A steered drive wheel is held from one side only. This bracket joins its axle to the swivel flange above. y is up from the axle, z along it from the wheel's middle.

- The axle is a reducer's fixed barrel, 80 mm across, ending at z = 38 with six M8 threads on a 58 mm circle, one of them straight above the axle. A bearing ring on it, 94.4 mm across, ends at z = 26 and needs 0.2 mm of end play; all outside this ring turns.
- A 14 mm shaft runs on through to a brake, whose flange seats at z = 60 with a 92 mm pilot and four M6 screws on a 122 mm circle, at 45° to x and y.
- The swivel flange's underside is at y = 93. Its M12 screws, of class 10.9 and reaching 31 mm below it, are at x = ±32 and ±54 and its 6 mm dowels at x = ±12, all at z = 45.
- The tyre's side is at z = 28.
- Load: 10.3 kN standing; 8 kN plus 4 kN sideways at the floor, y = -85, when moving.
- 240 a year.

The wheel hangs 45 mm to one side, so the joint at the top governs. In motion it sees 8 kN × 45 mm + 4 kN × 178 mm = 1,072 N m. The 136 × 30 mm section there has a modulus of about 19,950 mm³ after its holes, which gives 54 MPa. Aluminium 7075-T6 carries that easily and keeps the steered mass down.

A shallow relief, 18 mm wide, makes the top bear on its two outer edges, where it best resists tipping. The M12 threads start 12 mm down, so the screws have more length to stretch and keep their preload.

The plate stands 2 mm off the tyre. A 94 mm boss reaches in to z = 26.2 and keeps the bearing ring in place. The bores for barrel, shaft and brake share one axis, and the lower end is rounded to a 70 mm radius. It is milled from plate.

The part in build123d (millimetres):

```python
"""Wheel bracket. y runs up from the axle."""

from math import cos, radians, sin
from build123d import *

def ring(diameter, count, start=0.0, centre=(0, 0)):
    """Evenly spaced spots on a bolt circle."""
    return [polar(diameter / 2, start + 360 * k / count, centre) for k in range(count)]


def polar(radius, angle, centre=(0, 0)):
    return (centre[0] + radius * cos(radians(angle)), centre[1] + radius * sin(radians(angle)))


def both(spots):
    """The spots, left and right of the middle."""
    return [(side * a, b) for side in SIDES for a, b in spots]


SIDES = (-1, 1)
RIGHT = (1, 0, 0)
PITCH = {3: 0.5, 4: 0.7, 5: 0.8, 6: 1, 8: 1.25, 10: 1.5, 12: 1.75, 16: 2, 20: 2.5}
TAP_DRILL = {3: 2.5, 4: 3.3, 5: 4.2, 6: 5, 8: 6.8, 10: 8.5, 12: 10.2, 16: 14, 20: 17.5}
CLEARANCE = {3: 3.4, 4: 4.5, 5: 5.5, 6: 6.6, 8: 9, 10: 11, 12: 13.5, 16: 17.5}
COUNTERBORE = {4: 8, 5: 9.5, 6: 11, 8: 15, 10: 18, 12: 20}
LEAD_IN = 0.5
TIGHT = 0.03
TYRE_D = 170
AXLE_Z = TYRE_D / 2
WHEEL_BEARING = (80, 125, 14)
WHEEL_BEARING_Z = (-22, 12)
WHEEL_END_PLAY = 0.2
BARREL_END = 38
BARREL_HOLES = ring(58, 6, 30)
BRACKET_D, BRACKET_Z, BRACKET_TOP_W = 140, (30, 60), 136
BRAKE_PILOT_D = 92
SUN_BORE = 32
BRAKE_FLANGE_HOLES = ring(122, 4, 45)
SWIVEL_Z = 178
BRACKET_MID = sum(BRACKET_Z) / 2
BRACKET_HOLES, BRACKET_DOWELS = both([(x, BRACKET_MID) for x in (32, 54)]), both([(12, BRACKET_MID)])
BRACKET_RELIEF, BRACKET_STRETCH = (18, 0.5), 12  # it bears on its two edges, and stays shut to 2,200 N m; plain hole over the thread


def on_z(z, spots, way=1):
    """Places on a face that looks along +z (1) or -z (-1); spots are x, y."""
    return [Plane((x, y, z), RIGHT, (0, 0, way)).location for x, y in spots]


def on_y(y, spots, way=1):
    """Places on a face that looks along +y (1) or -y (-1); spots are x, z."""
    return [Plane((x, y, z), (-way, 0, 0), (0, way, 0)).location for x, z in spots]


def block(x0, x1, y0, y1, z0, z1, mode=Mode.ADD):
    with Locations(((x0 + x1) / 2, (y0 + y1) / 2, (z0 + z1) / 2)):
        Box(abs(x1 - x0), abs(y1 - y0), abs(z1 - z0), mode=mode)


def disc(d, z0, z1, spots=((0, 0),), mode=Mode.ADD):
    with Locations(*on_z((z0 + z1) / 2, spots)):
        Cylinder(d / 2, abs(z1 - z0), mode=mode)


def drill(places, d, depth):
    with Locations(*places):
        Cylinder(d / 2, depth, align=(Align.CENTER, Align.CENTER, Align.MAX), mode=Mode.SUBTRACT)


def tap_blind(places, size, depth):
    """A thread of that depth, with the tap drill three pitches deeper."""
    drill(places, size, depth)
    drill(places, TAP_DRILL[size], depth + 3 * PITCH[size])


def counterbore(places, size, depth, sunk):
    drill(places, CLEARANCE[size], depth)
    drill(places, COUNTERBORE[size], sunk)


def lead_in(places, d, size=LEAD_IN):
    with Locations(*places):
        Cone(d / 2, d / 2 + size, size, align=(Align.CENTER, Align.CENTER, Align.MAX), mode=Mode.SUBTRACT)


BRACKET_BOSS = (94, WHEEL_BEARING_Z[1] + WHEEL_BEARING[2] + WHEEL_END_PLAY)

top = SWIVEL_Z - AXLE_Z
with BuildPart() as bracket:
    with BuildSketch(Plane.XY.offset(BRACKET_Z[0])):
        with BuildLine():
            CenterArc((0, 0), BRACKET_D / 2, 180, 180)
            Polyline((BRACKET_D / 2, 0), (BRACKET_TOP_W / 2, top), (-BRACKET_TOP_W / 2, top), (-BRACKET_D / 2, 0))
        make_face()
    extrude(amount=BRACKET_Z[1] - BRACKET_Z[0])
    disc(*BRACKET_BOSS, BRACKET_Z[0])
    disc(WHEEL_BEARING[0], BRACKET_BOSS[1], BARREL_END, mode=Mode.SUBTRACT)
    lead_in(on_z(BRACKET_BOSS[1], [(0, 0)], -1), WHEEL_BEARING[0])
    disc(SUN_BORE, BARREL_END, BRACKET_Z[1], mode=Mode.SUBTRACT)
    disc(BRAKE_PILOT_D, BRACKET_Z[1] - 3, BRACKET_Z[1], mode=Mode.SUBTRACT)
    lead_in(on_z(BRACKET_Z[1], [(0, 0)]), BRAKE_PILOT_D)
    counterbore(on_z(BRACKET_Z[1] - 3, BARREL_HOLES), 8, 20, 9)
    tap_blind(on_z(BRACKET_Z[1], BRAKE_FLANGE_HOLES), 6, 14)
    block(-BRACKET_D, BRACKET_D, top - BRACKET_RELIEF[1], top, *[BRACKET_MID + side * BRACKET_RELIEF[0] / 2 for side in SIDES], Mode.SUBTRACT)
    drill(on_y(top, BRACKET_HOLES), CLEARANCE[12], BRACKET_STRETCH)
    tap_blind(on_y(top, BRACKET_HOLES), 12, BRACKET_STRETCH + 22)
    drill(on_y(top, BRACKET_DOWELS), 6 - TIGHT, 13)

result = bracket.part
```
